The case is the fixed outer ring of a cycloidal robot-joint reducer. Heights run from its rear face; angles start at X.

- Frame: 200 h7 fit; front face at 86 mm. On a 182 mm circle: twelve M8 through-screws from 15°, twelve M6 threads from 0° in both ends, four 5 mm pins from 37.5° in the front, 10 deep.
- 126 needles, 2.5 × 25.8 mm, on a 147 mm circle from 0°, centred at height 40; disc teeth reach radius 73.15.
- Two rows of 9 × 8.8 rollers on a 159 mm circle, centred at heights 22.5 and 57.5. Some lie radially, between radii 75.05 and 83.85. The case is lowered over the loose rear row.
- A 170 mm seal, 8 wide, 0.5 below the front face.
- Loads: 4,450 N m; 21 kN radial with 3,300 N m tilt.
- Grinding makes round and flat faces only.
- 2,000 a year.

The rollers leave no room for separate rings, so the case itself must be a raceway: 100Cr6, forged as a ring and turned. Only the raceways are hardened, and they are then ground true to the needle grooves. The needle grooves cannot be ground here, so they are broached and stay soft.

A 26 mm band with a 147 mm bore holds the needles half sunk, and its two end faces carry the lying rollers. The groove mouths flare by 0.3 mm and end at radius 75.05, just where those rollers begin. The upright rollers run on 168 mm, which leaves 2.5 mm of wall to the M8 holes. At the seal seat that wall is 1.5 mm, and 1 mm at the seat's chamfered mouth, its thinnest place.

Only two 17 mm bands are held to 200 h7; between them the waist drops to 196. The rear opening has a 0.8 mm lead-in to pass over the loose rollers. Grooves in the raceway corners let the wheel run out.

The model, in CadQuery:

```python
"""Case."""

import math
import cadquery as cq

CASE_D = 200  # h7 locating bands
LENGTH = 86
BAND_W = 17
WAIST_D = 196
WAIST_RAMP = 2
CASE_CHAMFER = 2
LEAD_IN = 0.5
ROLLER_LEAD_IN = 0.8  # on each edge that is lowered over loose rollers
RELIEF_W, RELIEF = 1, 0.4  # wheel run-out in each ground corner
RIM_PCD = 182
RIM_COUNT = 12
RIM_HOLE_D = 9  # ISO 273 clearance for M8
RIM_HOLE_START = 15
RIM_THREAD = 6
RIM_THREAD_MOUTH = 7.6
RIM_PIN_D = 5  # H7 for ISO 2338 dowels
RIM_PIN_MOUTH = 6
RIM_PIN_COUNT = 4
RIM_PIN_START = 37.5
RIM_PIN_DEPTH = 10
SEAL_D = 170
SEAL_W = 8
SEAL_SUNK = 0.5
THREADS = {4: (0.7, 3.3, 8, 11), 6: (1, 5, 12, 15), 8: (1.25, 6.8, 12, 16), 14: (2, 12, 23, 29)}
DRILL_POINT = 140
MID = 40  # height of the plane between the discs
TEETH = 125
NEEDLES = TEETH + 1
NEEDLE_PCD = 147
NEEDLE_D = 2.5
GROOVE_D = NEEDLE_D  # the needle beds all round
MESH_LEAD_IN = 0.3  # on the teeth's ends and the grooves' mouths
TOOTH_BAND_W = 26
MAIN_PCD = 159
MAIN_ROLLER_D = 9
CASE_RACE_D = MAIN_PCD + MAIN_ROLLER_D


def polar(pcd, angle):
    return pcd / 2 * math.cos(math.radians(angle)), pcd / 2 * math.sin(math.radians(angle))


def spaced(pcd, count, start=0):
    return [polar(pcd, start + 360 * k / count) for k in range(count)]


RIM_HOLES = spaced(RIM_PCD, RIM_COUNT, RIM_HOLE_START)
RIM_THREADS = spaced(RIM_PCD, RIM_COUNT)
RIM_PINS = spaced(RIM_PCD, RIM_PIN_COUNT, RIM_PIN_START)
GROOVES = spaced(NEEDLE_PCD, NEEDLES)


def point_h(d):
    """Height of a drill's point."""
    return d / 2 / math.tan(math.radians(DRILL_POINT / 2))


def turned(*corners):
    """A profile of (diameter, height) corners, revolved about Z."""
    profile = cq.Workplane("XZ").polyline([(d / 2, z) for d, z in corners]).close()
    return profile.revolve(360, (0, 0, 0), (0, 1, 0))


def relief(d, shoulder, way, inside=False, width=RELIEF_W):
    """Corners of the groove that ends a raceway at its shoulder; the raceway lies on the side `way`."""
    bottom = d + 2 * RELIEF if inside else d - 2 * RELIEF
    return [(d, shoulder + way * width), (bottom, shoulder + way * width), (bottom, shoulder)]


def tapped_hole(size, mouth):
    """A countersunk blind thread, down from z = 0."""
    _, core, depth, drilled = THREADS[size]
    return turned((0, 0), (mouth, 0), (size, (size - mouth) / 2), (size, -depth), (core, -depth),
                  (core, -drilled), (0, -drilled - point_h(core)))


def pin_hole(d, mouth, depth):
    """A countersunk blind dowel hole, down from z = 0."""
    return turned((0, 0), (mouth, 0), (d, (d - mouth) / 2), (d, -depth), (0, -depth - point_h(d)))


def placed(tool, points, z=0):
    """Copies of a tool at the points, raised by z."""
    return (
        cq.Workplane("XY", origin=(0, 0, z))
        .pushPoints(points)
        .eachpoint(lambda loc: tool.val().moved(loc), True)
    )


low, high = MID - TOOTH_BAND_W / 2, MID + TOOTH_BAND_W / 2
seat = LENGTH - SEAL_SUNK - SEAL_W
thread, pin = tapped_hole(RIM_THREAD, RIM_THREAD_MOUTH), pin_hole(RIM_PIN_D, RIM_PIN_MOUTH, RIM_PIN_DEPTH)
mouth = GROOVE_D + 2 * MESH_LEAD_IN
groove = turned((0, low), (mouth, low), (GROOVE_D, low + MESH_LEAD_IN),
                (GROOVE_D, high - MESH_LEAD_IN), (mouth, high), (0, high))
case = turned(
    (CASE_RACE_D + 2 * ROLLER_LEAD_IN, 0), (CASE_D - 2 * LEAD_IN, 0), (CASE_D, LEAD_IN),
    (CASE_D, BAND_W), (WAIST_D, BAND_W + WAIST_RAMP),
    (WAIST_D, LENGTH - BAND_W - WAIST_RAMP), (CASE_D, LENGTH - BAND_W),
    (CASE_D, LENGTH - CASE_CHAMFER), (CASE_D - 2 * CASE_CHAMFER, LENGTH),
    (SEAL_D + 2 * LEAD_IN, LENGTH), (SEAL_D, LENGTH - LEAD_IN), (SEAL_D, seat), (CASE_RACE_D, seat),
    *relief(CASE_RACE_D, high, 1, inside=True), (NEEDLE_PCD, high),
    (NEEDLE_PCD, low), *reversed(relief(CASE_RACE_D, low, -1, inside=True)),
    (CASE_RACE_D, ROLLER_LEAD_IN))

result = (
    case
    .cut(placed(groove, GROOVES))
    .cut(cq.Workplane("XY").pushPoints(RIM_HOLES).circle(RIM_HOLE_D / 2).extrude(LENGTH))
    .cut(placed(thread, RIM_THREADS, LENGTH))
    .cut(placed(pin, RIM_PINS, LENGTH))
    .cut(placed(thread.rotate((0, 0, 0), (1, 0, 0), 180), RIM_THREADS))  # for the motor adapter
)
```
